Six of the seven hydraulic cylinders on a backhoe end in the same eye, which joins the piston rod to a pin.

- The rod is 31.9 mm steel bar with a square-cut end. It points at the pin's centre, and its end stops 19 mm from that centre.
- The pin is 24.7 mm in diameter and doesn't turn; this part rocks on it.
- The narrowest fork is 66 mm wide inside.
- Within 30 mm of the pin's centre nothing is in the way. A grease nipple may stand farther out, on the side away from the rod.
- The rod pushes with up to 54 kN and pulls with up to 40 kN.
- Mud and water; greased by hand through an M6 nipple.
- 2,400 a year.

Since this joint rocks under load in dirt, I want a long bearing and a way in for grease. The eye is 64 mm long, which leaves 1 mm on each side in the narrowest fork and spreads 54 kN to about 34 MPa on the pin.

It is turned and bored from S355 bar, which welds well to the rod: 50 mm outside and 25 mm in the bore, giving 0.3 mm of play. The wall is 12.5 mm on the far side, where the pin bears when the rod pulls.

One side is milled flat, 19 mm from the centre. The flat comes out 32.5 mm wide, just enough for the whole end of the rod to sit on, and it leaves 6.5 mm of wall over the bore. Opposite it, at mid-length, an M6 hole is tapped for the nipple, so grease enters at the middle and works out to both ends.

The part in FreeCAD (millimetres):

```python
"""Rod eye."""

import FreeCAD as App
import Part
from FreeCAD import Vector

pin_d = 25
nipple_d = 6
eye_d, eye_flat = 50, 19
eye_w = 64

# A sleeve with the tapped hole for a grease nipple, toward -x.
sleeve = Part.makeCylinder(eye_d / 2, eye_w)
rims = [e for e in sleeve.Edges if isinstance(e.Curve, Part.Circle)]
sleeve = sleeve.makeChamfer(1, rims)
sleeve = sleeve.cut(Part.makeCylinder(pin_d / 2, eye_w))
nipple = Part.makeCylinder(
    nipple_d / 2, eye_d, Vector(0, 0, eye_w / 2), Vector(-1, 0, 0)
)

flat = Part.makeBox(
    eye_d, eye_d, 3 * eye_w, Vector(eye_flat, -eye_d / 2, -eye_w)
)

result = sleeve.cut(nipple).cut(flat)
Part.show(result)
```
